Each leg of a small walking toy robot rocks on a pin that stands out from two fixed blocks. Children push the pin in and pull it out by hand.

- Datum: the joint plane between the leg and the first block.
- Outward lies the leg, of ABS, 0.1 to 7.9 mm from the datum. It must turn freely, through 27.5 degrees about 46 times a minute.
- Inward lie two acetal blocks, at 0.1 to 7.9 mm and 8.1 to 15.9 mm. The pin must not turn in them.
- All holes are 4.9 mm over their middle 3.2 mm, and widen to 5.0 mm at the counterbores. These are 0.8 mm deep on both faces: 6.2 mm wide in the blocks, and notched in the leg, 6.3 mm over the notches and about 5.8 mm between them.
- Nothing may stand out beyond the leg's outer face, where a link passes.
- Load in the middle of the leg: under 5 N walking; about 50 N for a second if the foot is held.
- No more than 20 N in or out. Dry, no grease.
- 120,000 a year.

One end has to run and the other has to grip, so the two ends differ. The pin is moulded in acetal, which slides dry and lets slotted prongs spring.

The leg's end is 4.7 mm in a 4.9 mm hole, without ribs. The long end is 4.8 mm, plain through the first block and with ribs of 5.1 mm on the prongs in the second, so it stays still. Lips 0.3 to 0.35 mm high click into the far counterbores, and the leg's lip ends at 7.75 mm, inside its hole. A 5.6 mm collar, 1.5 mm thick, shares the two counterbores at the joint and sets the depth. A flat on it keeps the gate's stub clear of the counterbore.

There is no bore. The first block bears only from 2.4 mm inward, where its hole is narrow, so 50 N × 6.4 mm on a solid 4.8 mm section gives 29 MPa, under half of acetal's yield stress of about 65 MPa. Within the leg the slot leaves less material, and the held-foot load there needs a test.

The long end has no ribs in the first block, because of the 20 N limit. Its lips take 10 to 15 N to pull out. Ribs of 4.98 mm in the first block would also stretch its hole by 0.08 mm: at roughly 600 N/mm they would press with 48 N, and at a friction of 0.2 the two sides would drag with 19 N more. That would make about 30 N. With a plain shank there, the lips' 10 to 15 N is all. The pin still won't turn: the load that drags on it in the leg presses it at least as hard in the blocks, and the ribs on the prongs grip besides.

The part in FreeCAD (millimetres):

```python
"""Pivot pin."""

import math

import FreeCAD as App
import Part
from FreeCAD import Vector

PITCH = 8
SLIT = 1.0
PIN_D, PIN_BORE = 4.7, 3.0
FRICTION_D, PIN_RIB_W, PIN_RIB_L = 4.8, 2, 2  # shank and ribs of a friction pin
SPRUNG_D = 5.1  # over the ribs on the prongs, drawn unsprung; in a middle layer, ribs would drag too hard for a child's hand
COLLAR_D, COLLAR_T = 5.6, 1.5
COLLAR_FLAT = 2.45  # a loose pin's gate tears off on a flat of its collar, clear of the counterbore
LIP, LIP_AT, FRICTION_LIP_T, RUNNING_LIP_T = 0.35, 7.35, 0.5, 0.4  # height, place and length; a running pin's tip stays inside its hole, whatever the play
LIP_LAND, LIP_LEAD, LIP_RELEASE = 0.05, 40, 45  # ramps both ways: the lips alone click in, and pull out, with 10 to 15 N
PRONG, WAIST, PRONG_TIP = 6.8, 1.9, 1.4  # length of the slot, and its width behind the tip, which makes the prongs soft

X, Y, Z = Vector(1, 0, 0), Vector(0, 1, 0), Vector(0, 0, 1)


def slot(centre, along, across, spacing, width):
    """Outline of a slot with round ends, their centres so far apart."""
    a, r = along * (spacing / 2), across * (width / 2)
    end = along * ((spacing + width) / 2)
    p1, p2, p3, p4 = centre - a - r, centre + a - r, centre + a + r, centre - a + r
    return Part.Wire([
        Part.LineSegment(p1, p2).toShape(),
        Part.Arc(p2, centre + end, p3).toShape(),
        Part.LineSegment(p3, p4).toShape(),
        Part.Arc(p4, centre - end, p1).toShape(),
    ])


def pin_end(layers=1, friction=True):
    """A pin along +X from the plane between two beams, through so many layers, with a lip on each prong."""
    lip_at, lip_t = LIP_AT + (layers - 1) * PITCH, FRICTION_LIP_T if friction else RUNNING_LIP_T
    pin = Part.makeCylinder((FRICTION_D if friction else PIN_D) / 2, lip_at, Vector(0, 0, 0), X)
    if friction:
        rib_at = lip_at - PIN_RIB_L
        ribs = Part.makeCylinder(SPRUNG_D / 2, PIN_RIB_L, Vector(rib_at, 0, 0), X)
        ribs = ribs.common(Part.makeBox(PIN_RIB_L, 2 * SPRUNG_D, PIN_RIB_W, Vector(rib_at, -SPRUNG_D, -PIN_RIB_W / 2)))
        pin = pin.fuse(ribs)
    lead = (lip_t - LIP_LAND) * math.tan(math.radians(LIP_LEAD))
    release = LIP * math.tan(math.radians(LIP_RELEASE))
    sections = (
        (lip_at - LIP, release),
        (lip_at, 0),
        (lip_at + LIP_LAND, 0),
        (lip_at + lip_t, lead),
    )
    lips = Part.makeLoft([slot(Vector(x, 0, 0), Y, Z, 2 * LIP, PIN_D - 2 * inset) for x, inset in sections], True, True)
    return pin.fuse(lips).removeSplitter()


def pin_core(layers=1, hollow=True, start=0):
    """Slot and bore of that pin."""
    tip = layers * PITCH
    room = Part.makeBox(PRONG, SLIT, PITCH, Vector(tip - PRONG / 2, -SLIT / 2, -PITCH / 2))
    waist = slot(Vector(tip - (PRONG + PRONG_TIP) / 2, 0, -PITCH / 2), X, Y, PRONG - PRONG_TIP - WAIST, WAIST)
    room = room.fuse(Part.Face(waist).extrude(Vector(0, 0, PITCH)))
    if hollow:
        room = room.fuse(Part.makeCylinder(PIN_BORE / 2, tip + PRONG - start, Vector(start, 0, 0), X))
    return room.removeSplitter()


layers = 2
free = True

part = Part.makeCylinder(COLLAR_D / 2, COLLAR_T, Vector(-COLLAR_T / 2, 0, 0), X)
part = part.cut(Part.makeBox(COLLAR_T, COLLAR_D, COLLAR_D, Vector(-COLLAR_T / 2, -COLLAR_D / 2, COLLAR_FLAT)))
part = part.fuse(pin_end(layers))
part = part.fuse(pin_end(1, not free).rotated(Vector(0, 0, 0), Z, 180)).removeSplitter()
for turn, count in ((0, layers), (180, 1)):
    part = part.cut(pin_core(count, not free).rotated(Vector(0, 0, 0), Z, turn))

result = part.removeSplitter()
Part.show(result)
```
